- Corner leg of the stand that carries a heavy dipping robot. Four legs stand on a 660 mm square, centre to centre.
- Datum: the leg's lower end, on a 19 mm foot plate. The underside of the 38 mm top plate lies 984.85 mm above it.
- Level ties of box section, 76 mm high and as wide as the leg, meet both inner faces at the bottom.
- A 12.7 mm gusset, 484 mm high, stands on each outer face, 10 mm from the outer corner.
- A 6.35 mm side panel laps each outer face by 11 mm along its inner edge.
- Load: an emergency stop tips the stand with 45 kNm, in any direction; robot and payload weigh 18 kN.
- Wet floor, slurry splashes.
- 4,000 a year.

Tipping over a corner is the worst case: 45 kNm / (0.66 m × 1.41) = 48 kN on one leg, plus 4.5 kN of weight. All neighbours meet flat faces, except for the ties' side walls, so I take square box section rather than round tube, which would need every tie and gusset shaped to it. The ties are as wide as the leg, so their side walls end at its rounded corners; the ties are still sawn square, and the weld there fills a gap that opens to 8 mm at the outside.

A 76.2 mm section with a 6.35 mm wall has 1,720 mm² of steel, so 53 kN gives 31 MPa. That leaves the welds plenty in reserve, and the wall is thick enough for fillet welds to the heavier plates. The outer corners have an 8 mm radius, so a gusset 10 mm from the corner still stands on the flat.

S235 welds without preheating. The leg is sawn square to 984.85 mm and has no holes; paint goes on with the finished stand.

The part in CadQuery (millimetres):

```python
"""Post."""

import cadquery as cq

PEDESTAL_H = 1045
POST, POST_WALL, POST_R = 76.2, 6.35, 8
FOOT_T = 19.05
TOP_T, CHOCK_T = 38.1, 3
POST_LENGTH = PEDESTAL_H - CHOCK_T - TOP_T - FOOT_T
length = POST_LENGTH

bore = (
    cq.Workplane("XY")
    .rect(POST - 2 * POST_WALL, POST - 2 * POST_WALL)
    .extrude(length)
    .edges("|Z")
    .fillet(POST_R - POST_WALL)
)

tube = (
    cq.Workplane("XY")
    .rect(POST, POST)
    .extrude(length)
    .edges("|Z")
    .fillet(POST_R)
    .cut(bore)
)

result = tube
```
